In a strain wave reducer of 100:1, this is the fixed internal gear. Its front face is the datum.

The mating cup has 200 involute teeth, module 0.4, 20°, profile shift 3 at mid-face, tips 82.7 mm across when round. They lie from 2.5 to 16.5 mm. A cam pushes them out by 0.44 mm at two opposite lobes. At assembly this gear slides over the round cup.

The housing locates it in a 110 mm bore, 3.9 mm deep, with twelve M5 threads on a 100 mm circle from 15°, and a 5 mm dowel on that circle at 90°. A rear cover, also bored 110 mm, has its mouth at 4 mm once home. It must be centred before the cam's bearing enters the cup, which happens over the last 13.5 mm of its travel. An 88 × 1.5 O-ring presses on each face.

The gear holds 228 N m, with about 8 kN in each screw. It runs in grease. Make 400 a year.

For 100:1 the gear needs two teeth more than the cup, so it has 202. The material is ductile iron, which broaches cleanly and runs well against steel in grease. The blank is turned and drilled, the teeth are broached straight through, and the pilot and faces are ground.

The profile shift is 3.1, so both flanks bear at the lobes. Tips at 82.75 mm slide over the round cup with 0.025 mm a side. Roots at 84 mm leave 0.21 mm beyond the cup's tips at the lobes, taken at mid-face.

The width is 20 mm. The rear cover then has 16 mm of pilot, and is centred before the cam's last 13.5 mm. The outside is 109.98 mm, with 0.8 mm chamfers to start it in both bores.

Friction carries the torque: 12 × 8,000 × 0.15 × 0.05 = 720 N m, three times the load. The dowel's hole is therefore 5.3 mm and only clocks the gear. The flat faces inside the screw circle serve the O-rings.

The model, in build123d:

```python
"""Circular spline."""

import math
from build123d import *

SLIP = 0.02  # of the pilot in its bores, on the diameter
DOWEL_PLAY = 0.3  # a pilot centres each gear member; its one dowel only clocks it
EDGE = 0.4
LEAD_IN = 0.8
MOUTH = 0.3  # of holes and small pieces
CLEARANCE = {5: 5.5, 8: 9}
MODULE, PRESSURE_ANGLE = 0.4, 20
FLEX_TEETH = 200
RING_TEETH = FLEX_TEETH + 2
DEFLECTION = 1.1 * MODULE  # of the rim over the balls, at each lobe of the cam
FLEX_SHIFT = 3  # over the balls
RING_SHIFT = FLEX_SHIFT + DEFLECTION / MODULE - 1  # at the lobes both flanks bear, 0.002 tight over the balls
RING_TIP_D = 82.75  # the ring slides over the round cup; over the balls the teeth mesh 0.41 deep at the lobes
RING_ROOT_D = 84
SPLINE_D = 110
SPLINE_W = 20
SPLINE_PCD = 100
SPLINE_SCREWS = 12
SPLINE_M = 5
SPLINE_SCREW_START = 180 / SPLINE_SCREWS
SPLINE_DOWEL_D = 5
SPLINE_DOWEL_XY = (0, SPLINE_PCD / 2)
DOWN = (Align.CENTER, Align.CENTER, Align.MAX)


def half_section(*corners):
    """The section of a turned piece, from corners given as (diameter, z)."""
    with BuildSketch(Plane.XZ) as section:
        Polygon(*[(d / 2, z) for d, z in corners], align=None)
    return section.sketch


def rims(piece, *places):
    """The round edges about the axis at the places given as (diameter, z)."""
    rounds = [e for e in piece.edges().filter_by(GeomType.CIRCLE) if math.hypot(e.arc_center.X, e.arc_center.Y) < 1e-6]
    return [e for e in rounds for d, z in places if abs(2 * e.radius - d) < 1e-4 and abs(e.arc_center.Z - z) < 1e-4]


def chamfered_hole(d, depth):
    """A hole with a lead-in, down from the current locations."""
    Cylinder(d / 2, depth, align=DOWN, mode=Mode.SUBTRACT)
    Cone(d / 2, d / 2 + MOUTH, MOUTH, align=DOWN, mode=Mode.SUBTRACT)


def front_face(z, at=(0, 0)):
    """Holes from this plane run in +Z, towards the rear face."""
    return Plane((*at, z), x_dir=(1, 0, 0), z_dir=(0, 0, -1))


def involute_outline(teeth, shift, inner_d, outer_d, chords=1):
    """Corners of an involute wheel between two diameters, a tooth on +X. One chord follows so short a flank within 0.01."""
    angle = math.radians(PRESSURE_ANGLE)
    base_d = MODULE * teeth * math.cos(angle)

    def half_tooth(d):
        local = math.acos(base_d / d)
        return (math.pi / 2 + 2 * shift * math.tan(angle)) / teeth + math.tan(angle) - angle - math.tan(local) + local

    flank = [inner_d + (outer_d - inner_d) * k / chords for k in range(chords + 1)]
    tooth = [(d, -half_tooth(d)) for d in flank] + [(d, half_tooth(d)) for d in reversed(flank)]
    return [(d / 2 * math.cos(a + k * math.tau / teeth), d / 2 * math.sin(a + k * math.tau / teeth)) for k in range(teeth) for d, a in tooth]


def ring_tooth_spaces(chords=1):
    """The circular spline's bore: spaces that the cup's teeth fill at the cam's lobes."""
    return involute_outline(RING_TEETH, RING_SHIFT, RING_TIP_D - MODULE / 2, RING_ROOT_D, chords)


outside = SPLINE_D - SLIP
with BuildPart() as spline:
    revolve(half_section((RING_TIP_D, 0), (outside, 0), (outside, SPLINE_W), (RING_TIP_D, SPLINE_W)))
    chamfer(rims(spline, (outside, 0), (outside, SPLINE_W)), LEAD_IN)
    chamfer(rims(spline, (RING_TIP_D, 0), (RING_TIP_D, SPLINE_W)), EDGE)
    with PolarLocations(SPLINE_PCD / 2, SPLINE_SCREWS, SPLINE_SCREW_START):
        Hole(CLEARANCE[SPLINE_M] / 2)
    with Locations(front_face(0, SPLINE_DOWEL_XY)):
        chamfered_hole(SPLINE_DOWEL_D + DOWEL_PLAY, SPLINE_W)
    with BuildSketch():
        Polygon(*ring_tooth_spaces(), align=None)
    extrude(amount=SPLINE_W, mode=Mode.SUBTRACT)

result = spline.part
```
